- Seals a small access plate on a painting robot's hollow arm against overspray, and keeps slightly pressurised air in.
- Window in the casting: 44 × 68 mm, corner radius 10.
- Round the window runs a milled rebate, 5.3 mm wide and 2.7 mm deep, open toward the window.
- The cover is a flat 2 mm aluminium plate. It lands metal to metal on the face round the rebate, under four M4 screws.
- Air inside reaches 20 mbar; there is solvent vapour outside.
- The plate comes off for service, and the seal must stay put on an upright face meanwhile.
- Needed: 600 a year.

The plate lands on metal, so the rebate alone sets the squeeze. The seal has to be soft enough not to bow 2 mm sheet between its screws. I choose closed-cell NBR foam with a self-adhesive back, which holds it on the upright face.

- Thickness is 4 mm in a 2.7 mm rebate, a squeeze of about a third.
- At 30 kPa over some 1,100 mm² it pushes back with only about 33 N, shared by four screws.
- The ring is 5 mm wide, 54 × 78 mm outside, which leaves 0.3 mm to the rebate's outer wall.
- Its inner edge follows the window, so it doesn't narrow the opening.

A steel-rule die cuts the whole ring from sheet in one stroke, and costs little enough for 600 a year.

The part in FreeCAD (millimetres):

```python
"""Arm gasket."""

import FreeCAD as App
import Part
from FreeCAD import Vector

GASKET_T = 4
GASKET_W = 5


def rounded(a, b, r):
    """A plate that reaches a and b to each side, with corners of radius r."""
    plate = Part.makeBox(2 * a, 2 * b, GASKET_T, Vector(-a, -b, 0))
    corners = [e for e in plate.Edges if e.BoundBox.ZLength > GASKET_T / 2]
    return plate.makeFillet(r, corners)


ARM_WINDOW = (22, 34, 10)  # half width, half length, corner radius

piece = rounded(*[size + GASKET_W for size in ARM_WINDOW])
piece = piece.cut(rounded(*ARM_WINDOW))

result = piece
Part.show(result)
```
